Carries two motors and two gear trains at one end of a toy car. Datum: the wheel axle at the car's middle plane; x toward the car's end, z up, mm.

- Motors: 20.1 wide, 15.1 high, 25 long, axes along x at y ±11.4, z 7; front faces at x -26.8, with noses 6.15 across; at the rear, bosses 10 across and 2.3 long.
- Two wheel shafts on the datum axis, 7 across to y ±31.7, with 3.6 stubs to y ±8.9.
- Gear pins, 1.5 x 16, from y ±8.4, at (x, z) = (-15.14, 7) and (-10.47, -2.04).
- Cover from above: at z 7 behind x -11.9, z 0 ahead; screws (-16, 0), (-0.5, 0), both on bosses that meet at z 7.
- Lower shell: screws down at (-36, ±26.6), into bosses at z 5.5; floor at z -2.1, open ahead of x -21.7 within y ±24.6; the whole shell ends at x -12.1. Upper shell: screws up at (6, ±13.6), seam at z 12, with 1.3 mm of cover under it.
- The other end's unit, the same turned about, meets this one at x -56. There the link, five leads within y ±4.3, runs down between the two, and the lower shell's middle pin holes, at z 8, let pins in as far as y ±23.75.
- Wheel load 33 N at y ±56.5; wheel torque 0.08 N m.
- Stay above z -13 for ground clearance.
- 100,000 a year, greased, indoors.

Two shafts, four pins and two motors must all lie true to one another, so I put their seats in one ABS moulding. Each seat is a half bore or a slot open upward, so the tool needs no slides for them.

The split steps from the motors' height at z 7 down to the axle at z 0, because each bore has to open at its own centre. Lead-ins of 0.3 mm guide shafts and pins home. The lower gear pin sits below the split, so it gets a deep slot.

The ground pushes each shaft up into the cover's half of the outer wall, and its stub down into this part with 33 x (56.5 - 31.15) / (31.15 - 9.7) = 39 N. On 3.6 x 1.6 mm that is 7 MPa, which ABS bears.

The motors lie on their flats in a tray, which stops them turning. Two pegs, 1.8 mm across, find the cover. The bottom is at z -11.9.

CAD program (build123d, mm):

```python
"""Gear housing."""

from functools import cache
from math import acos, cos, degrees, radians, sin, sqrt, tan
from build123d import *

PITCH, PLAY = 8, 0.1
PIN_HOLE_D = 4.9
DRAFT = 0.6
WALL = 1.5
THIN = 1.3
LEAD_IN = 0.3
PILOT_D, CLEAR_D, HEAD_ROOM_D, BOSS_D, WELL_D = 1.6, 2.3, 4.4, 4.2, 6.6
PEG_D = 1.8
WHEEL_R = 25.7
WHEEL_X = 7 * PITCH
SEAM_Z = WHEEL_R + 1.5 * PITCH
HALF_W = 4 * PITCH - PLAY
MID_HOLE_Z = -4
FLOOR_Z = -15.6
MODULE = 0.5
Z_PINION = 9
Z_MIDDLE = 32
Z_OUTPUT = 34
MOTOR_Y, MOTOR_Z, MOTOR_X = 11.4, 7, -26.8
MOTOR_D, MOTOR_FLATS, MOTOR_L, MOTOR_NOSE, MOTOR_TAIL = 20.1, 15.1, 25, (6.15, 1.6), (10, 2.3)  # size 130 (FA-130)
MIDDLE_DROP, MESH_IN = 11, 0.08  # the spur gears stand closer by MESH_IN, since their bearings' play lets them part
OUTPUT_SPAN, MIDDLE_SPAN = (MODULE * (teeth + Z_PINION) / 2 - MESH_IN for teeth in (Z_OUTPUT, Z_MIDDLE))
MIDDLE_AT = (-OUTPUT_SPAN * cos(radians(MIDDLE_DROP)), -OUTPUT_SPAN * sin(radians(MIDDLE_DROP)))
CROWN_AT = (MIDDLE_AT[0] - sqrt(MIDDLE_SPAN**2 - (MOTOR_Z - MIDDLE_AT[1]) ** 2), MOTOR_Z)
CHEEK_IN, CHEEK_OUT, CHEEK_T, END_FLOAT = 10.5, 22.2, 2.9, 0.1
GEAR_PIN_D = 1.5
GEAR_PIN_L = 16
GEAR_PIN_Y = 8.4
GEAR_HUB_D = 3.6
JOURNAL_D, JOURNAL_PLAY, STUB_Y = 7, 0.25, 8.9
RELIEF_D = 2.6
RELIEF_H = 0.7
RELIEF_Y = CHEEK_IN - RELIEF_H
BLOCK, BLOCK_R, BLOCK_TOP = 1.5 * PITCH - PLAY, 11, SEAM_Z - WHEEL_R
NOSE_X = MOTOR_X - MOTOR_L - WALL
NOSE_Y = 23.6
SUMP_X = -21.5
TRAY_Z = FLOOR_Z + WALL + BLOCK_TOP
COVER_SCREWS, END_SCREWS, EAR_SCREWS = [(-16, 0), (-0.5, 0)], [(6, -13.6), (6, 13.6)], [(-36, -26.6), (-36, 26.6)]
COVER_PEGS, PEG_LUG, LUG_T = [(-23, -25.4), (-23, 25.4)], 2.1, 2.5
JOINT_X, DUCT_Y = 0.2 - WHEEL_X, 4.9  # where the two units meet, and the duct that they leave for the link
SIDES = (-1, 1)


def polar(r, angle):
    return r * cos(radians(angle)), r * sin(radians(angle))


def rect(xs, ys, r=0):
    """A rectangle between two x and two y; a single number stands for plus and minus."""
    (x0, x1), (y0, y1) = (sorted(v) if isinstance(v, tuple) else (-v, v) for v in (xs, ys))
    with BuildSketch() as s, Locations(((x0 + x1) / 2, (y0 + y1) / 2)):
        RectangleRounded(x1 - x0, y1 - y0, r) if r else Rectangle(x1 - x0, y1 - y0)
    return s.sketch


def discs(d, *places):
    with BuildSketch() as s, Locations(*places or [(0, 0)]):
        Circle(d / 2)
    return s.sketch


def shape(*points, r=0):
    with BuildSketch() as s:
        Polygon(*points, align=None)
        if r:
            fillet(s.vertices(), r)
    return s.sketch


def slot(length, width, *places):
    with BuildSketch() as s, Locations(*places or [(0, 0)]):
        SlotOverall(length, width)
    return s.sketch


def drafted(sketch, z0, z1, mode=Mode.ADD, on=Plane.XY, draft=DRAFT):
    """Extrudes a sketch from z0 to z1; it narrows by the draft on the way."""
    way, solids = Vector(0, 0, z1 - z0), []
    for face in (Pos(0, 0, z0) * sketch).faces():
        solid = Solid.extrude(face, way)
        if draft:
            walls = [f for f in solid.faces() if abs(f.normal_at().Z) < 0.5]
            solid = solid.draft(walls, Plane((0, 0, z0), z_dir=way), draft)
        solids.append(on.location * solid)
    add(solids, mode=mode)


def straight(sketch, z0, z1, mode=Mode.ADD, on=Plane.XY):
    drafted(sketch, z0, z1, mode, on, 0)


def pilots(places, mouth, floor):
    """Cored holes for tapping screws, with a lead-in."""
    drafted(discs(PILOT_D + abs(floor - mouth) * tan(radians(DRAFT)), *places), mouth, floor, Mode.SUBTRACT)
    drafted(discs(PILOT_D + 2 * LEAD_IN, *places), mouth, mouth + (LEAD_IN if floor > mouth else -LEAD_IN), Mode.SUBTRACT, draft=45)


def pegs(places, z0, z1):
    """Locating pegs with pointed tips."""
    straight(discs(PEG_D, *places), z0, z1 - 0.6)
    drafted(discs(PEG_D, *places), z1 - 0.6, z1, draft=30)


def block_form(inset, ys, bottom):
    """The lower half of the end block, its outer corner rounded."""
    with BuildPart() as p:
        drafted(rect(BLOCK - inset, ys), 0, bottom)
        fillet(p.edges().group_by(Axis.Z)[0].sort_by(Axis.X)[-1], BLOCK_R - inset)
    return p.part


def peg_lugs():
    with BuildSketch() as s:
        for x, y in COVER_PEGS:
            add(Location((x, y * (1 - 0.5 / abs(y))), 90) * slot(2 * PEG_LUG + 1, 2 * PEG_LUG))
    return s.sketch


def housing_form():
    with BuildPart() as p:
        drafted(rect((NOSE_X, -BLOCK + 2), NOSE_Y), MOTOR_Z, TRAY_Z)
        drafted(rect((SUMP_X, -BLOCK + 2), NOSE_Y), MOTOR_Z, -BLOCK)
        for s in SIDES:  # pads behind the crown gears' pins
            drafted(rect((CROWN_AT[0] - 2.3, -BLOCK + 2), (s * (NOSE_Y - 1), s * (NOSE_Y + 1.8))), MOTOR_Z, MOTOR_Z - LUG_T)
            for y in (DUCT_Y, NOSE_Y - THIN - 0.1):  # with the other unit's, these wall the link's duct and shut the shell's middle holes
                drafted(rect((JOINT_X, NOSE_X + 1), (s * y, s * (y + THIN))), MOTOR_Z, TRAY_Z)
        drafted(peg_lugs(), MOTOR_Z, MOTOR_Z - LUG_T)
        drafted(rect((-BLOCK - 0.15, BLOCK), HALF_W), MOTOR_Z, 0, Mode.SUBTRACT)
        add(block_form(0, HALF_W, -BLOCK))
        for x, y in EAR_SCREWS:
            straight(rect((x - 3, x + 3), (y * (1 - 4.2 / abs(y)), y * (1 + 2.8 / abs(y))), 1), MOTOR_Z, MOTOR_Z - WALL)
    return p.part


def flared(d, x, z):
    """A split bore, with a lead-in on each side of the split."""
    tip = d / 2 + LEAD_IN
    u, v = polar(d / 2, degrees(acos(d / 2 / tip)) - 3)
    return Pos(x, z) * (discs(d) + shape((tip, 0), (u, v), (-u, v), (-tip, 0), (-u, -v), (u, -v)))


def seats():
    """Cuts the half bores that housing and cover share: motor noses, output journals, the crown gears' pins and the reliefs for what the moulding gates leave on the gears' inner ends."""
    pin = (GEAR_PIN_Y - 0.1, GEAR_PIN_Y + GEAR_PIN_L + 0.1)
    for s in SIDES:
        straight(flared(MOTOR_NOSE[0] + 0.1, s * MOTOR_Y, MOTOR_Z), MOTOR_X - 0.5, MOTOR_X + 2, Mode.SUBTRACT, Plane.YZ)
        straight(flared(JOURNAL_D + JOURNAL_PLAY, 0, 0), s * (CHEEK_OUT - 1), s * (HALF_W + 1), Mode.SUBTRACT, Plane.XZ)
        straight(flared(GEAR_HUB_D + JOURNAL_PLAY, 0, 0), s * (STUB_Y - 2 * END_FLOAT), s * (CHEEK_IN + 1), Mode.SUBTRACT, Plane.XZ)  # its floor takes the wheel's inward thrust
        straight(flared(GEAR_PIN_D + 0.04, *CROWN_AT), s * pin[0], s * pin[1], Mode.SUBTRACT, Plane.XZ)
        straight(discs(RELIEF_D), s * (CHEEK_IN - CHEEK_T - 1), s * STUB_Y, Mode.SUBTRACT, Plane.XZ)
        straight(discs(RELIEF_D, CROWN_AT), s * RELIEF_Y, s * (CHEEK_IN + 1), Mode.SUBTRACT, Plane.XZ)


def housing_wells():
    """What is cored from below: screw wells, holes in the ears, and the feet of the cover's bosses."""
    seat = BLOCK_TOP - 2 * THIN
    with BuildPart() as p:
        drafted(discs(HEAD_ROOM_D + 0.4, *END_SCREWS), -BLOCK, seat)
        straight(discs(CLEAR_D, *END_SCREWS), seat, seat + THIN)
        straight(discs(CLEAR_D, *EAR_SCREWS), MOTOR_Z - WALL, MOTOR_Z)
        drafted(discs(2.4, *COVER_SCREWS), -BLOCK, -2)
    return p.part


@cache
def make_gear_housing():
    floor, tray = -BLOCK + 1.2, MOTOR_Z - MOTOR_FLATS / 2
    with BuildPart() as p:
        add(housing_form())
        drafted(rect((MOTOR_X + WALL, -BLOCK + 3), CHEEK_OUT + 0.1), MOTOR_Z, tray, Mode.SUBTRACT)
        drafted(rect((SUMP_X + THIN, -BLOCK + 3), CHEEK_OUT + 0.1), MOTOR_Z, floor, Mode.SUBTRACT)
        add(block_form(THIN, CHEEK_OUT + 0.1 - MOTOR_Z * tan(radians(DRAFT)), floor), mode=Mode.SUBTRACT)
        for s in SIDES:
            add(block_form(THIN, (s * (NOSE_Y + 0.1), s * (HALF_W - WALL)), floor), mode=Mode.SUBTRACT)
            drafted(rect((MOTOR_X - MOTOR_L - 0.15, MOTOR_X + 0.1), (s * (MOTOR_Y - MOTOR_D / 2 - 0.4), s * CHEEK_OUT)), MOTOR_Z, tray, Mode.SUBTRACT)
            straight(flared(MOTOR_TAIL[0] + 0.1, s * MOTOR_Y, MOTOR_Z), NOSE_X - 1, NOSE_X + 2, Mode.SUBTRACT, Plane.YZ)
            drafted(rect((JOINT_X, NOSE_X + 1), (s * (NOSE_Y - THIN - 0.1), s * (NOSE_Y - 0.1))), MOTOR_Z, BLOCK_TOP + MID_HOLE_Z + PIN_HOLE_D / 2)
            cheek = (s * (CHEEK_IN - CHEEK_T), s * CHEEK_IN)
            drafted(rect((CROWN_AT[0] - 2.3, 3.3), cheek), floor - 0.3, 0)
            drafted(rect((CROWN_AT[0] - 2.3, CROWN_AT[0] + 2.6), cheek), floor - 0.3, MOTOR_Z)
            drafted(rect((-BLOCK + 0.5, MIDDLE_AT[0] + 2.4), (s * (NOSE_Y - 0.5), s * (NOSE_Y + 2))), floor - 0.3, 0)
        for s in SIDES:  # the middle gear's pin drops into a slot, and what the moulding gate leaves on the gear's end into a wider one
            drop, relief = (Location((MIDDLE_AT[0], MIDDLE_AT[1] + 2), 90) * slot(width + 4, width) for width in (GEAR_PIN_D + 0.04, RELIEF_D))
            mouth = Pos(MIDDLE_AT[0], 0) * shape((-GEAR_PIN_D / 2 - LEAD_IN, 0), (GEAR_PIN_D / 2 + LEAD_IN, 0), (0, -2))
            straight(drop + mouth, s * (GEAR_PIN_Y - 0.1), s * (GEAR_PIN_Y + GEAR_PIN_L + 0.1), Mode.SUBTRACT, Plane.XZ)
            straight(relief, s * RELIEF_Y, s * (CHEEK_IN + 1), Mode.SUBTRACT, Plane.XZ)
            for xs, z in (((CROWN_AT[0] - 3, -BLOCK), MOTOR_Z), ((-BLOCK, 5), 0)):  # lead-ins for the gears' hubs
                drafted(rect(xs, (s * (CHEEK_IN - LEAD_IN - 0.15), s * (CHEEK_OUT + LEAD_IN + 0.1))), z, z - 0.9, Mode.SUBTRACT, draft=30)
        pegs(COVER_PEGS, MOTOR_Z, MOTOR_Z + LUG_T)
        with BuildPart():  # posts for the screws into the upper shell
            drafted(discs(WELL_D + 0.4, *END_SCREWS), floor - 0.3, BLOCK_TOP - THIN)
            straight(rect((0, BLOCK), (-BLOCK, -1)) - Pos(BLOCK - BLOCK_R, BLOCK_R - BLOCK) * discs(2 * BLOCK_R - THIN), -HALF_W, HALF_W, Mode.SUBTRACT, Plane.XZ)
        drafted(discs(BOSS_D + 0.3, *COVER_SCREWS), floor - 0.3, MOTOR_Z)
        pilots(COVER_SCREWS, MOTOR_Z, -0.5)
        seats()
        add(housing_wells(), mode=Mode.SUBTRACT)
    return p.part


result = make_gear_housing()
```
